On top of a robot's turntable is the opening through which its cables are threaded and tied. Please design the lid.
Datum: the turntable's axis, in the machined seat round the opening. The opening is 88 mm across, with a notch 48 mm wide that runs out to y 58. The seat measures 98 by 126 mm, longer in y, and has M4 threads 7.5 mm deep at (±38, ±54). The upper arm turns above it and leaves 5 mm of height at the rear edge.
The lid carries no load beyond a dropped tool or a leaning hand. It must keep out a 1 mm wire, and comes off when cables are renewed. Indoor use, 1,500 a year.

A flat plate does this job, because seat and opening lie in one plane. I make it 96 by 124 mm with 6 mm corners. That keeps it 1 mm inside the seat all round, and it still laps the opening by 4 mm at the sides and at the end of the notch.

DC01 sheet of 1.5 mm is stiff enough for a hand and lies flat on the machined seat without a gasket. Four 4.5 mm holes leave the screws room to find their threads. An M4 × 8 button screw then reaches 6.5 mm into the 7.5 mm of thread, so it can't bottom.

The outline and holes come off the laser in one go, with no press tool. The plate is deburred, because hands and cables pass its edges, and painted.

CAD program (CadQuery, mm):

```python
"""Waist plate."""

import cadquery as cq

SHEET = 1.5
CLEARANCE = {3: 3.4, 4: 4.5, 5: 5.5, 6: 6.6, 8: 9}


def grid(us, vs):
    return [(u, v) for u in us for v in vs]


WAIST_SCREWS = grid((-38, 38), (-54, 54))

plate = cq.Workplane("XY").rect(96, 124).extrude(SHEET).edges("|Z").fillet(6)
holes = cq.Workplane("XY").pushPoints(WAIST_SCREWS).circle(CLEARANCE[4] / 2).extrude(SHEET)

result = plate.cut(holes)
```
